A plotter's carriage runs left and right on this rail. One per machine, 20,000 a year. Two other rails in the machine are 430 mm long. One guides the same rollers, the other plain rollers 15 mm across with their axes at the same heights, and one section should serve all three.

Origin: the centre of the rail's back face, at one end. The rail fits between two steel plates 483 mm apart. Each plate has three M3 screws, at depths 2.7, 2.7 and 24.5 mm from the back and heights 6, -6 and 0.

A steel channel lies on the back. Its M3 screws come at 36.5, 161.5, 321.5 and 446.5 mm along, height 0; a cover's screw comes at 241.5 mm, height -4.3.

The rollers are 6 mm wide and run in a plane 26 mm ahead of the back, above and below. Their axes are at heights ±17.5 and their 90 degree grooves would meet 6.7 mm from the axis.

The tool lifts the carriage with 49 N. The rail may bend 0.2 mm. No lubrication.

Rollers above and below want a narrow blade, while 483 mm of free length wants a box. The section joins the two: a box 17 x 20 mm at the back, a 5 mm web, and a blade 4 mm thick and 20 mm high with a 90 degree V on each edge. The V ends in a flat land 1.6 mm wide, on which the plain rollers run. Extrusion in 6063-T6 gives that in one piece, and any length can be sawn from it. The acetal rollers run on it dry.

The second moment of area is about 11,800 mm⁴. At 49 N in mid-span the rail alone gives 49 x 483³ / (48 x 70,000 x 11,800) = 0.14 mm. The channel on its back can only reduce that.

The box's back wall is 5.4 mm thick, the others 3 mm. The thick wall holds ten turns of M3 for the channel and cover screws, and takes two of the three screws in each end. The third sits where web and blade meet. The end threads are 10 mm deep.

The model, in OpenSCAD:

```openscad
// X rail.

$fn = 96;
eps = 0.01;

PLATE_T = 2;
RAIL_H = 20;
RAIL_BOX = 17;
RAIL_BLADE = 26;
RAIL_BLADE_T = 4;
RAIL_BACK = 5.4;
RAIL_TAP_DEPTH = 10;
RAIL_TAPS = [[2.7, -6], [2.7, 6], [24.5, 0]];  // in each end, from the rail's back
RAIL_LAND = 1.6;
LEG_X = 243.5;
BEAM_SCREW_Z = 133.7;
CHANNEL_SCREW_X = [-205, -80, 80, 205];
SIDE_X = LEG_X - PLATE_T;
X_RAIL_Z = 138;
TAP_D = 3;

// The extrusion of all three rails: a box, and a blade with a 90 degree V on each edge; plain rollers run on the V's land.
module rail_section() {
    h = RAIL_H / 2;
    b = RAIL_BLADE;
    t = RAIL_BLADE_T / 2;
    land = RAIL_LAND / 2;
    upper = [
        [b + t, h - t + land], [b + land, h], [b - land, h], [b - t, h - t + land],
        [b - t, 2.5], [RAIL_BOX, 2.5], [RAIL_BOX, h], [0, h]
    ];
    lower = [for (i = [len(upper) - 1 : -1 : 0]) [upper[i][0], -upper[i][1]]];

    difference() {
        polygon(concat(upper, lower));
        translate([RAIL_BACK, 3 - h])
            square([RAIL_BOX - 3 - RAIL_BACK, RAIL_H - 6]);
    }
}

X_RAIL_L = 2 * SIDE_X;
X_RAIL_TAPS = concat(
    [for (x = CHANNEL_SCREW_X) [SIDE_X + x, 0]],
    [[SIDE_X, BEAM_SCREW_Z - X_RAIL_Z]]
);

module x_rail() {
    difference() {
        rotate([90, 0, 90])
            linear_extrude(X_RAIL_L)
                rail_section();

        // taps in both ends
        for (x = [-eps, X_RAIL_L - RAIL_TAP_DEPTH], p = RAIL_TAPS)
            translate([x, p[0], p[1]])
                rotate([0, 90, 0])
                    cylinder(d = TAP_D, h = RAIL_TAP_DEPTH + eps);

        // taps through the back, into the hollow
        for (p = X_RAIL_TAPS)
            translate([p[0], -eps, p[1]])
                rotate([-90, 0, 0])
                    cylinder(d = TAP_D, h = RAIL_BACK + 2 * eps);
    }
}

x_rail();
```
